The wheel of a cat toy car has a hub, a soft tyre and this outer piece, which shows in the middle. Heights are outward from the plane of the tread's crown; everything is round.
- The hub meets it at height 0.6 with a 32.2 mm flange. Inside that, a 27.16 mm spigot rises to 2.1. The two stay together for life.
- In the middle, the hub's cup, 7.5 mm across, holds a loose O-ring of 1.5 mm cord. The cup is 5.46 mm wide inside and open at height 7.15; the ring must not escape.
- The axle's tip, 2.46 mm across, ends at 8.5 in a flat 1.66 mm across.
- A silicone tyre stretches over it. The tyre's outside is a dome 37 mm across and 10.5 high, and it needs 2 mm of rubber at least. A 14 mm disc in the middle stays bare and should carry on the dome.
- A thumb presses 70 N inward on that disc.
- 400,000 a year.

The thumb load should go straight into the axle, so the underside of the disc stops at height 8.5, right on the axle's tip. The flat of the tip is about 1.66 mm across, which makes 70/(π × 0.83²) = 32 MPa. ABS stands that with a modest margin, and there are 2 mm of it above the tip.

Round the tip, a short collar reaches down to 7.15 and shuts the O-ring in its cup. Its hole clears the tip by at least 0.2 mm all round.

The outside under the tyre is a low dome, 32.2 mm across like the hub's flange. It leaves 2.4 mm of rubber at the tread and at least 2 mm under the tyre's flutes. The bare disc steps up through the tyre and follows its curve.

The rim drops over the hub's spigot with 0.1 mm of radial play, room for glue. The mould parts and is gated at that rim, where the tyre hides both marks.

The model, in OpenSCAD:

```openscad
// Hub cap.

$fn = 180;
eps = 0.01;

PLAY = 0.1;  // between the O-ring and the collar above it
WHEEL_R = 18.5;
WHEEL_X = 23.3;
WHEEL_DOME = 10.5;
DISC_R = 7;
CORE_R = 16.1;
CORE_DOME = 6.2;
FLANGE_T = 1.2;
SPIGOT_R = 13.6;
SHAFT_END = 31.8;
HEX_AF = 2.5;
TIP_D = HEX_AF - 0.04;
NECK_START = 28.8;
NECK_END = 30.4;
CATCH_CORD = 1.5;
CATCH_Z = (NECK_START + NECK_END) / 2 - WHEEL_X;
CATCH_ROOM_R = TIP_D / 2 + CATCH_CORD;
CATCH_ROOF = CATCH_Z + CATCH_CORD / 2 + PLAY;

// Points of a counterclockwise arc over the top, from p to q.
function arc(p, q, r, n = 32) =
    let (
        d = q - p,
        l = norm(d),
        c = (p + q) / 2 + [-d[1], d[0]] / l * sqrt(r * r - l * l / 4),
        a = atan2(p[1] - c[1], p[0] - c[0]),
        b = atan2(q[1] - c[1], q[0] - c[0])
    )
    [p, for (i = [1:n - 1]) let (t = a + (b - a) * i / n) c + r * [cos(t), sin(t)], q];

// The shaft's tip stops in the middle, inside a collar that shuts the O-ring in.
module cap_hollow() {
    z = FLANGE_T / 2;
    end = SHAFT_END - WHEEL_X;
    collar = CATCH_ROOM_R - 0.2;
    polygon(concat(
        [
            [DISC_R - 1.8, end - 0.2],
            [collar + 0.05, end],
            [collar, CATCH_ROOF],
            [TIP_D / 2 + 0.25, CATCH_ROOF],
            [TIP_D / 2 + 0.2, end],
            [-eps, end],
            [-eps, z - eps],
            [SPIGOT_R + 0.08, z - eps],
            [SPIGOT_R + 0.08, z]
        ],
        arc([SPIGOT_R + 0.03, z + 1.6], [DISC_R - 1.6, CORE_DOME - 1.3], 16)
    ));
}

// The section of the cap's outside, under the tyre and through its centre.
module core_dome() {
    translate([0, FLANGE_T / 2])
        intersection() {
            scale([1, CORE_DOME / CORE_R]) circle(CORE_R);
            square(WHEEL_R);
        }
}

edge = WHEEL_DOME * sqrt(1 - pow(DISC_R / WHEEL_R, 2));
rise = WHEEL_DOME - edge;
disc_dome_r = (DISC_R * DISC_R + rise * rise) / (2 * rise);

rotate_extrude()
    difference() {
        union() {
            // the centre disc carries on the tyre's dome
            polygon(concat(
                [[0, FLANGE_T], [DISC_R + 0.11, FLANGE_T]],
                arc([DISC_R, edge], [0, WHEEL_DOME], disc_dome_r)
            ));
            core_dome();
        }
        cap_hollow();
    }
```
